This part carries the spinning half of a drone's outrunner motor. Heights are from the upper bearing's top face.

A 12 mm shaft with a 15 mm head comes down through the part, where it is turned to 12.04 mm and pressed in with 0.04 mm of interference; the head rests on the propeller's seat, 10 mm up. The hub is held there by four M3 screws on a 23 mm circle. Its two M5 blade screws, 25 mm from the axis, reach down to 9 mm. A steel ring with the magnets hangs below, 96 mm outside and 93.6 mm inside, its upper edge at 6 mm. The bearing's inner ring is 15.8 mm across, and only that ring may be touched. Still windings rise to 1 mm, between radii of 33 and 42 mm.

Full thrust is 126 N with 4.2 N m at 3,700 rpm. The windings need moving air. The rotor has to be balanced after assembly. Rain falls on it. Please plan for 480 a year.

The bell links ring, hub and shaft, and it has to run true at 3,700 rpm. So it is turned from 6061, with the ring's seat and the shaft's bore concentric.

The ring is bonded on a 93.56 mm seat under a thin flange. A 15 mm boss reaches down to the bearing and stays within its inner ring. The hub screws go into threads in the bell, so the torque runs from ring to hub without loading the shaft: 4.2 N m on an 11.5 mm radius is 91 N a screw. The lift pushes up against the shaft's head.

Thrust needs little thickness. Six pockets milled from below leave a 1.2 mm skin and six ribs 3 mm wide. The top is stepped down toward the rim to follow them, and so clears the blade screws by 0.5 mm. The ribs stir the air over the windings, and the pockets hold balancing putty where spin presses it outward. The underside clears the windings by 1.5 mm. The top stays closed, so rain can't fall straight in. Fits are masked when it is anodised.

The model, in CadQuery:

```python
"""Motor bell. z runs up; the upper bearing's top face, from which the brief measures, lies at z = 69 (BASE_TOP)."""

import cadquery as cq

MOTOR_D = 96
RING_WALL = 1.2
RING_Z = (49, 75)
BEARING_BORE = 12
BEARING_W = 6
BEARING_Z = (45, 63)
BASE_TOP = BEARING_Z[1] + BEARING_W
BELL_UNDER, BELL_RIM, BELL_STEP, BELL_STEP_D, BELL_TOP, BELL_PAD = 71.5, 76, 77.5, 72, 79, 36
BELL_HUB_R, BELL_RIB, BELL_RIBS, BELL_POCKETS = 15, 3, 6, [(45.3, 74.8), (35, 76.3)]  # outer radius and floor of each step
SHAFT_HEAD = 15
HUB_PCD = 23  # propeller seat: four M3 round a 15 pilot


def ribbed_ring(inner, outer, rib, count, r):
    """The pockets between radial ribs."""
    return (
        cq.Sketch()
        .circle(outer)
        .circle(inner, mode="s")
        .parray(outer / 2, 0, 360, count)
        .rect(outer + 2, rib, mode="s")
        .reset()
        .vertices()
        .fillet(r)
        .reset()
    )


RING_BORE = MOTOR_D - 2 * RING_WALL


def bell_profile():
    """Radius and height of the turned outside, from the top down."""
    r, seat = MOTOR_D / 2, RING_BORE / 2 - 0.02
    return [(BELL_PAD / 2, BELL_TOP), (BELL_PAD / 2 + 1.5, BELL_STEP), (BELL_STEP_D / 2, BELL_STEP), (BELL_STEP_D / 2 + 1.5, BELL_RIM), (r - 0.4, BELL_RIM), (r, BELL_RIM - 0.4),
            (r, RING_Z[1]), (seat, RING_Z[1]), (seat, BELL_UNDER + 0.4), (seat - 0.4, BELL_UNDER), (SHAFT_HEAD / 2, BELL_UNDER), (SHAFT_HEAD / 2, BASE_TOP)]


def bell_pockets(outer):
    return ribbed_ring(BELL_HUB_R, outer, BELL_RIB, BELL_RIBS, 4.2)


bell = (
    cq.Workplane("XZ")
    .polyline([*bell_profile(), (BEARING_BORE / 2, BASE_TOP), (BEARING_BORE / 2, BELL_TOP - 0.3), (BEARING_BORE / 2 + 0.3, BELL_TOP)])
    .close()
    .revolve(360, (0, 0, 0), (0, 1, 0))
)

under = cq.Workplane("XY", origin=(0, 0, BELL_UNDER))
for outer, floor in BELL_POCKETS:  # the ribs stir the air over the windings, and the pockets take the balancing putty
    bell = bell.cut(under.placeSketch(bell_pockets(outer)).extrude(floor - BELL_UNDER))

bell = bell.cut(under.polarArray(HUB_PCD / 2, 45, 360, 4).circle(3 / 2).extrude(BELL_TOP - BELL_UNDER))

result = bell
```
